- One of two clear walls of a sample cell, through which a light beam of 400 to 800 nm passes.
- The finished cell is 12.5 mm square outside and 45 tall, with a light path of 10.00 ±0.01 mm between the windows.
- Datum: the cell's vertical axis, at its bottom. Two side plates stand at X ±5 to ±6.25, each 10.00 wide along the beam and 45 tall. A bottom plate, 10 × 10 × 1.25, lies between them. The window closes against the edges of all three.
- Sides and bottom will take whatever material the window uses.
- The cell slides into a 12.7 mm square metal pocket. No spring presses on the windows.
- It holds water and ethanol solutions; nothing may leach from the joints. Users wipe the outside often.
- Yearly need: 1,000.

Borosilicate glass 3.3 passes the whole visible band and stands up to ethanol and wiping. Fused silica would only pay below about 320 nm.

Glue could leach into the sample, so the plates are fused. That calls for one glass throughout and flat seams. The window lies on the ground edges of the sides and bottom, so the sides' 10.00 mm width sets the path over the full height, and the window's own thickness doesn't enter into it.

The plate is 45 × 12.5 mm, covering the sides' edges completely. Its thickness is what the outside size leaves: (12.5 − 10)/2 = 1.25 mm. It is cut from polished sheet, fused and annealed with the rest, then ground and polished outside.

The two long outer edges have 0.3 mm chamfers, since a sharp glass edge chips easily in handling.

The model, in OpenSCAD:

```openscad
// Cuvette window. Lies on the edges of the sides and the bottom.
// Drawn flat, not in its place in the cell: the 45 mm height runs along X, and the
// origin is the middle of the inner face, with the outside up. In the cell the window
// stands upright, its inner face 5 mm from the cell's axis.

$fn = 96;

CELL = 12.5;
CELL_H = 45;
PATH = 10;
GLASS = (CELL - PATH) / 2;
ARRIS = 0.3;

width = CELL_H;
height = CELL;
arris = ARRIS;

// Cross-section of the plate, with the arris on both upper corners
module profile() {
    polygon([
        [-height / 2, 0],
        [height / 2, 0],
        [height / 2, GLASS - arris],
        [height / 2 - arris, GLASS],
        [-height / 2 + arris, GLASS],
        [-height / 2, GLASS - arris]
    ]);
}

module plate() {
    rotate([90, 0, 90])
        linear_extrude(height = width, center = true)
            profile();
}

plate();
```
